A cabinet door must stop at 110 degrees and stay where it is left. A flat link between door and frame does both. 400 a year.

Datum: the hinge axis; x into the cabinet, y along the shut door toward its free edge.

- Door bush: 7 mm thick, at (4, 120) with the door shut; it swings with the door.
- Frame bush: 7 mm thick, at (34, 120), with a flange of 14 mm. Its shank is 3.6 long; a nylon pad and a spring washer of 0.8 each share it with the link, and press on it with 35 N.
- The link turns on the door bush and slides along the frame bush. It may not stop the door from shutting fully.
- Someone may push the open door on with 50 N at its free edge, 228 mm from the hinge.
- Indoors; the rubbing faces run dry for years.

Geometry sets the length. With the door shut the bushes are 30 mm apart; at 110 degrees they are 216 apart. So the slot's centre line runs from 27 mm, which leaves 3 mm spare when shut, to 215.9, where its end meets the frame bush and stops the door.

Hole and slot are 7.3 wide for the 7 mm bushes. The link is 2 mm thick, which is what pad and spring leave on the shank.

At the stop the link pulls 57.5 mm from the hinge axis. A push of 50 N at 228 mm gives 50 × 228 / 57.5 = 198 N. The link is 15 wide, so two legs of 3.85 mm remain beside the slot: 198 / 15.4 mm² = 13 MPa. The width also carries the pad on both sides of the slot.

The material is 304 stainless, laser-cut flat and polished. The pad rubs on it for years, and a coating would wear through and change the friction that holds the door.

The model, in CadQuery:

```python
"""Stay. It turns on the door's bush, at the origin; the end of its slot meets the lintel's bush when the door is fully open."""

import math

import cadquery as cq

WIDTH = 400
SIDE = WIDTH / 2
OPENING = 486
HEEL_GAP = 3  # between the shut door's hinge edge and the frame
PIVOT_IN, PIVOT_BACK, DOOR_SWING = 6, 10, 110  # from the door's face and from its edge
STAY_X, STAY_Y, STAY_POST_X, STAY_W, STAY_T, STAY_PLAY = -190, 110, -160, 15, 2, 0.3
STAY_PAD, STAY_SPRING = (12, 7.2, 0.8), (12, 7.2, 0.8)  # 35 N on two faces hold the open door with 0.8 N m
STAY_BUSH = (7, STAY_T + STAY_PAD[2] + STAY_SPRING[2])
DOOR_EDGE = OPENING / 2 - HEEL_GAP
PIVOT_X, PIVOT_Y = PIVOT_IN - SIDE, DOOR_EDGE - PIVOT_BACK

stud, post = (cq.Vector(x - PIVOT_X, STAY_Y - PIVOT_Y) for x in (STAY_X, STAY_POST_X))
swing = math.radians(-DOOR_SWING)
stud_open = cq.Vector(
    stud.x * math.cos(swing) - stud.y * math.sin(swing),
    stud.x * math.sin(swing) + stud.y * math.cos(swing),
)
near, far = (post - stud).Length - 3, (post - stud_open).Length - STAY_PLAY / 2
bore = STAY_BUSH[0] + STAY_PLAY

stay = (
    cq.Workplane("XY")
    .moveTo(far / 2, 0)
    .slot2D(far + STAY_W, STAY_W)
    .moveTo((near + far) / 2, 0)
    .slot2D(far - near + bore, bore)
    .moveTo(0, 0)
    .circle(bore / 2)
    .extrude(STAY_T)
)

result = stay
```
